A slope mower's petrol tank hangs level inside a rectangular ring, which itself swings on two pivots. The ring's four pivot blocks, each 40 mm wide, sit on its centre lines: two at 318 mm to the sides and two at 203 mm front and back. Design the member that joins one block to the next round a corner; the same piece should fit all four corners. A stop block is added to each straight side and reaches to 130 mm from the pivot axis. Inside swings a tank of 480 × 308 mm. Full, it weighs about 35 kg with its cradle, and jolts reach 3 g. Petrol may splash. 400 a year.

Because the ring is symmetrical about both centre lines, one bent piece, turned over where needed, makes all four corners.

It is round tube of 25 × 2 mm. At 3 g the tank weighs 1,030 N. Each side pivot takes half of that and shares it between two quarters, 257 N each. At the front or back block, 298 mm away, that bends the tube with 77 N·m. Over a section modulus of 770 mm³ this is about 100 MPa, which S235 carries.

There is one 90° bend, with 50 mm radius on the centre line, twice the tube's diameter. The short leg then stays straight up to 153 mm from the pivot axis, so the stop block sits on a straight piece. Both ends stop 20 mm from the centre lines, square against the blocks, and are welded there.

The model, in build123d:

```python
"""Hoop quarter."""

import math
from functools import cache
from build123d import *

THIN_WALL = 2
HOOP = (318, 203)
HOOP_D = 25
HOOP_R = 50


def pipe(points, d, bend, wall=0, mode=Mode.ADD):
    path = bent_path(points, bend)
    start = Plane(points[0], z_dir=Vector(points[1]) - Vector(points[0]))
    add(Solid.sweep(Face(Wire.make_circle(d / 2, start), [Wire.make_circle(d / 2 - wall, start)] if wall else []), path), mode=mode)


def bent_path(points, r):
    points, edges = [Vector(p) for p in points], []
    start = points[0]
    for before, at, after in zip(points, points[1:], points[2:]):
        u, v = (before - at).normalized(), (after - at).normalized()
        half = math.radians(u.get_angle(v)) / 2
        a, b = at + u * r / math.tan(half), at + v * r / math.tan(half)
        edges += [Edge.make_line(start, a), Edge.make_three_point_arc(a, at + (u + v).normalized() * (r / math.sin(half) - r), b)]
        start = b
    return Wire([*edges, Edge.make_line(start, points[-1])])


HOOP_QUARTER = [(HOOP[0], 20, 0), (*HOOP, 0), (20, HOOP[1], 0)]


@cache
def make_hoop_quarter():
    with BuildPart() as p:
        pipe(HOOP_QUARTER, HOOP_D, HOOP_R, THIN_WALL)
    return p.part


result = make_hoop_quarter()
```
